When an operator lowers the upper knives of a foil slitter by hand, a stop at each end must halt them before they overlap the lower ones too far. The lower knives are 100 in diameter; the upper ones are reground from 100 to 96, and may then overlap by 0.4, while new ones dip into a groove whose floor lies 45 from the lower axis. The lower bearing block ends 35 above its axis, with a reamed 6 mm hole 7.5 deep in the middle and a 14 mm spring 24 to each side, the upper block ends 35 below its own axis, the lowering screw is M10 x 1 and may be turned with 2 N m, and 80 stops are needed a year.

Its height is the size that counts, and it follows from fully reground knives. Their centres may close to 50 + 48 - 0.4 = 97.6; less 35 for each block, that leaves 27.6. New knives are safe at the same stop: their edge comes to 97.6 - 50 = 47.6 from the lower axis, 2.6 above the groove's floor.

The stop is turned from C45, ground to height and nickel plated. A shank of 6.02, 6 long, is pressed into the 6 mm hole, so the stop stays in its block when the shafts are lifted out. The head is 12 in diameter, which leaves 11 to each spring.

A hand on the screw gives about 2 / (0.2 × 0.010) = 1000 N. The head's shoulder bears on a ring from 6 to 11 in diameter, 67 mm², so the pressure is 15 MPa and the block isn't dented.

CAD program (CadQuery, mm):

```python
"""Overlap stop. z = 0 is the top of the lower bearing block, 35 above its axis."""

import cadquery as cq

SLIP = 0.02
KNIFE_D = 100
OVERLAP = 0.3
LOWER_Z = 906  # height of the lower knives' axis above the floor
UPPER_Z = LOWER_Z + KNIFE_D - OVERLAP
REGRIND = 4  # off the upper knives' diameter over their life
LIFT = (-0.1 - REGRIND / 2, 3.3)
BLOCK = 70
STOP_D, STOP_PIN = 12, 6
EDGE = 0.5

pin = (
    cq.Workplane("XY")
    .circle((STOP_PIN + SLIP) / 2)
    .extrude(-STOP_PIN)
    .faces("<Z")
    .chamfer(EDGE)
)

stop = (
    cq.Workplane("XY")
    .circle(STOP_D / 2)
    .extrude(UPPER_Z - LOWER_Z - BLOCK + LIFT[0])
    .edges("%CIRCLE")
    .chamfer(EDGE)
    .union(pin)
)

result = stop
```
